We need a gear that drives a robot's wheel axle but slips at 1.0 N m, when a thrown robot lands with its wheels turning.

Measure along the axle from the inner face of the mating idler, outward. That idler has 24 teeth of module 0.8, 20°, is 5 mm wide and lies 20.4 mm from the axle.

A bronze clutch hub on the axle has its friction face, 17.6 mm across, at 7.4 mm. Its 11.95 mm spigot reaches back to 6.2 mm and centres the gear. From the inner side, a bronze washer of 14.4 mm presses with 715 N. Hub and washer both sit on the axle's hexagon and turn with it. Behind the washer sit three disc springs, 14 mm across; washer and springs take 3.5 mm together. All of it is greased, with a friction of about 0.1. From 7.0 mm on, the housing leaves an 18.5 mm hole.

Four a robot, 1,200 a year.

The centre distance settles the teeth: 2 × 20.4/0.8 − 24 = 27. The clutch has to fit inside them, so the gear is a cup. A 15 mm bore takes washer and springs, and leaves 2.3 mm of rim under the tooth roots.

At the cup's end is a 1.5 mm web with a 12 mm hole for the spigot. It is thicker than the spigot's 1.2 mm, so the washer clamps the web and not the spigot, until 0.3 mm has worn away. The two faces rub at mean radii of 7.4 and 6.6 mm: 715 × 0.1 × 14 = 1.0 N m.

At the slip a tooth carries 1.0/0.0108 = 93 N, about 66 MPa at its root. I take 42CrMo4, quenched and tempered, for the flanks and for a hard partner to the bronze. It is turned, then hobbed. The part beyond the teeth is 17.6 mm across, under the 19.6 mm root circle, so the hob runs out freely.

The model, in CadQuery:

```python
"""Axle gear. A cup that holds the clutch's springs; its web slips between clutch hub and pressure washer."""

from math import acos, cos, degrees, pi, radians, sin, tan
import cadquery as cq

DRIVE_MODULE = 0.8
DRIVE_BACKLASH = 0.05
AXLE_TEETH = 27
TRAIN_X = 30.8
TRAIN_FACE = 5


def polar(r, angle):
    return r * cos(radians(angle)), r * sin(radians(angle))


BUSH_FLANGE = (18, 1)
BUSH_SEAT_X = (40.5, 60)
END_FLOAT = 0.1
JOURNAL_X = (BUSH_SEAT_X[0] - BUSH_FLANGE[1] - END_FLOAT, BUSH_SEAT_X[1] + BUSH_FLANGE[1] + END_FLOAT)
CLUTCH_FLANGE = (17.6, 1.2)
CLUTCH_BORE = 12
CLUTCH_WEB = 1.5
CLUTCH_ROOM_D = 15
CLUTCH_X = JOURNAL_X[0] - CLUTCH_FLANGE[1] - CLUTCH_WEB
MODULE = 0.4
BACKLASH = 0.04


def gear_outline(teeth, module=MODULE, backlash=BACKLASH):
    """Involute teeth of 20 degrees, one of them on +x."""
    pitch_r = module * teeth / 2
    base, root, tip = pitch_r * cos(radians(20)), pitch_r - 1.25 * module, pitch_r + module
    involute = lambda r: tan(acos(base / r)) - acos(base / r)
    half = lambda r: degrees((pi * module / 2 - backlash) / (2 * pitch_r) + involute(pitch_r) - involute(max(r, base)))
    radii = [root + (tip - root) * k / 4 for k in range(5)]
    outline = cq.Workplane("XY").moveTo(*polar(root, -half(root)))
    for k in range(teeth):
        a, b = 360 * k / teeth, 360 * (k + 1) / teeth
        outline = (
            outline.spline([polar(r, a - half(r)) for r in radii[1:]], includeCurrent=True)
            .threePointArc(polar(tip, a), polar(tip, a + half(tip)))
            .spline([polar(r, a + half(r)) for r in radii[-2::-1]], includeCurrent=True)
        )
        if k < teeth - 1:
            outline = outline.lineTo(*polar(root, b - half(root)))
    return outline.close()


def drive_gear(teeth):
    """A gear of the wheel drive."""
    return gear_outline(teeth, DRIVE_MODULE, DRIVE_BACKLASH).extrude(TRAIN_FACE)


height = CLUTCH_X + CLUTCH_WEB - TRAIN_X

result = (
    drive_gear(AXLE_TEETH)
    .union(cq.Workplane("XY").circle(CLUTCH_FLANGE[0] / 2).extrude(height))
    .cut(cq.Workplane("XY").circle(CLUTCH_ROOM_D / 2).extrude(CLUTCH_X - TRAIN_X))
    .cut(cq.Workplane("XY").circle(CLUTCH_BORE / 2).extrude(height + 1))
)
```
